Finish off the front end of a binocular hinge, where a tension screw and a disc spring would otherwise show and collect dirt. The hinge knuckle is 21 mm across. Its flat front face is a spot face 20.4 mm across, and on the side toward the body the hinge arm stands up to 0.3 mm proud round it. On its axis stands the spring, 16 mm across, and over it the tension screw's head, also 16 mm, whose front lies 2.5 mm ahead of the knuckle's face. That head has a central M2.5 thread, and a raised countersunk screw, M2.5 × 8 with a 4.7 mm head, is to hold the new part. It must sit firmly, whatever the fitter's exact setting of the tension screw, and come off for readjustment. Volume: 12,000 a year.

To sit firmly, the cap must bear on the screw head alone. Its floor does so, while its rim stops 0.2 mm short of the knuckle, which leaves room for small differences in the setting.

It is turned from aluminium 6061 and painted. The outside is 20 mm across, which clears the edge of the 20.4 mm spot face by 0.2 mm all round, and 4.3 mm high. The front 2.3 mm narrows as a cone to a 13.6 mm flat, so there is no sharp edge to catch on clothing.

Inside, a 16.5 mm recess, 2.3 mm deep, clears the spring and the head by 0.25 mm all round. It leaves a 1.75 mm wall at the rim and just under 0.8 mm at the thinnest place, between its corner and the cone. The floor is 2 mm thick, enough to sink the screw's head in a 5.1 mm countersink and still keep 0.8 mm of straight 2.7 mm hole under it.

The part in CadQuery (millimetres):

```python
"""Hinge cap. Its front flat is on Z = 0, and Z runs toward the knuckle.

FRONT_ARM (the knuckle's face), TENSION_Z and HINGE_CAP_Z are places along the whole binocular.
"""

import cadquery as cq

KNUCKLE_GAP = 0.2
FRONT_ARM = 8.5
TENSION_HEAD = 16
TENSION_HEAD_T = 1.4
DISC_FITTED = 1.1
TENSION_Z = FRONT_ARM - DISC_FITTED
HINGE_CAP_D, HINGE_CAP_FLAT, HINGE_CAP_T, HINGE_CAP_CONE = 20, 13.6, 4.3, 2.3
HINGE_CAP_Z = FRONT_ARM - KNUCKLE_GAP - HINGE_CAP_T
CAP_SCREW = (2.5, 0.45)
CAP_SCREW_HEAD = 4.7


def spun(*outline):
    """A round body from the (diameter, z) corners of its section."""
    return (
        cq.Workplane("XZ")
        .polyline([(d / 2, z) for d, z in outline])
        .close()
        .revolve(360, (0, 0, 0), (0, 1, 0))
    )


CAP_FLOOR = TENSION_Z - TENSION_HEAD_T - HINGE_CAP_Z
CAP_RECESS = TENSION_HEAD + 0.5
CAP_HOLE = CAP_SCREW[0] + 0.2
CAP_SINK = CAP_SCREW_HEAD + 0.4

result = spun(
    (CAP_SINK, 0),
    (HINGE_CAP_FLAT, 0),
    (HINGE_CAP_D, HINGE_CAP_CONE),
    (HINGE_CAP_D, HINGE_CAP_T),
    (CAP_RECESS, HINGE_CAP_T),
    (CAP_RECESS, CAP_FLOOR),
    (CAP_HOLE, CAP_FLOOR),
    (CAP_HOLE, (CAP_SINK - CAP_HOLE) / 2),
)
```
